Two heavy shells swing shut under a pipe, and their lower edges must line up before locking. This locating piece sits on one edge and enters a hole in the other.

Distances count from the face where the edges meet.
- Its own side: an M10 thread, 18 mm deep, square to the face, in aluminium.
- The other side: a plain hole of 17 mm, 23 mm deep.
- Other guides bring the edges to within 1 mm sideways first.
- The shells swing about a line 1,017 mm above.
- Sliding a 160 kg shell along its pivot takes about 0.3 kN sideways.
- Sea water and grit. It must be replaceable on deck without special tools.
- Two per robot, eight a year.

It must catch a 1 mm error and leave little play. A 16 mm body in the 17 mm hole leaves 0.5 mm a side. A 5 mm chamfer at the tip adds 5 mm of catch, so it enters from 5.5 mm off.

The body is 20 mm long, 3 short of the hole's bottom, so the shells' faces meet first. Over that length the swing rises 20²/(2 × 1,017) = 0.2 mm, which the play takes.

It is turned from 316 bar in one piece with its M10 stud, 15 mm long. A relief at the root lets the shoulder sit flat on the face. Even without the shoulder's help, 0.3 kN at 15 mm from the face, and so 18 mm from the first thread, bends the 7.6 mm relief to about 125 MPa. A 4 mm cross hole takes a rod for screwing it in and out.

The model, in OpenSCAD:

```openscad
// Guide cone.

$fn = 96;

CONE_D = 16;
CONE_LONG = 20;
CONE_CHAMFER = 5;
STUD_D = 10;
STUD_LONG = 15;
STUD_CHAMFER = 1.1;
PITCH = 1.5;  // M10
BAR_D = 4;
eps = 0.1;

// A thread that starts at a shoulder at z = 0 and points down, with its relief.
module stud(d, length) {
    relief = 2 * PITCH;
    rotate_extrude()
        polygon([
            [0, -length],
            [d / 2 - STUD_CHAMFER, -length],
            [d / 2, -length + STUD_CHAMFER],
            [d / 2, -relief],
            [d / 2 - 0.8 * PITCH, -relief],
            [d / 2 - 0.8 * PITCH, eps],
            [0, eps]
        ]);
}

module cone() {
    cylinder(d = CONE_D, h = CONE_LONG - CONE_CHAMFER);
    translate([0, 0, CONE_LONG - CONE_CHAMFER])
        cylinder(r1 = CONE_D / 2, r2 = CONE_D / 2 - CONE_CHAMFER, h = CONE_CHAMFER);
}

difference() {
    union() {
        cone();
        stud(STUD_D, STUD_LONG);
    }
    // for a tommy bar
    translate([0, 0, CONE_LONG / 3])
        rotate([0, 90, 0])
            cylinder(d = BAR_D, h = CONE_D + 2 * eps, center = true);
}
```
